A robot's screen head nods on a fixed steel axle. Each of two sheet-metal cheeks needs a bearing.

- Axle: 13.85 mm in diameter.
- Seat: a reamed 17 mm hole in 2 mm sheet. The cheeks' inner faces are 56 mm apart.
- Between them, centred, stands the block that holds the axle, 44 mm wide. The head must not slide sideways by more than about 0.5 mm either way.
- Load: a head of about 1.2 kg plus a 20 N touch, shared by two bearings.
- Motion: 25 degrees each way, slow, many times an hour. No lubrication; the head holds electronics.
- 2,000 a year.

Slow swings under a light load and without grease point to a plain acetal bush. It is turned from bar, reamed and parted off.

A 2 mm sheet alone gives too little bearing length. The bush therefore has a collar on the inner side, 19 mm in diameter and 5.7 mm thick, which brings the bore to 7.6 mm. Even if an off-centre touch put 50 N on one bush, 14 × 7.6 mm would see only 0.5 MPa.

The same collar does the side location. Between cheek and block there are 6 mm, so 0.3 mm of play remains at each end.

The spigot is 17.08 mm for a light press into the 17 mm seat, and 1.9 mm long, so it stays within the sheet. A 0.3 mm chamfer starts it. The 14 mm bore leaves 0.15 mm on the axle, and pressing in closes about half of that.

The part in CadQuery (millimetres):

```python
"""Tilt bush."""

import cadquery as cq

TILT_AXLE_D = 14
TILT_BUSH = (17, 19, 5.7, 1.9)  # diameter, flange diameter, flange thickness, length of the seat

d, flange, thick, length = TILT_BUSH
r = d / 2 + 0.04

result = (
    cq.Workplane("XY")
    .workplane(offset=-thick)
    .circle(flange / 2)
    .extrude(thick)
    .union(cq.Workplane("XY").circle(r).extrude(length).faces(">Z").chamfer(0.3))
    .cut(cq.Workplane("XY", origin=(0, 0, -thick)).circle(TILT_AXLE_D / 2).extrude(thick + length))
)
```
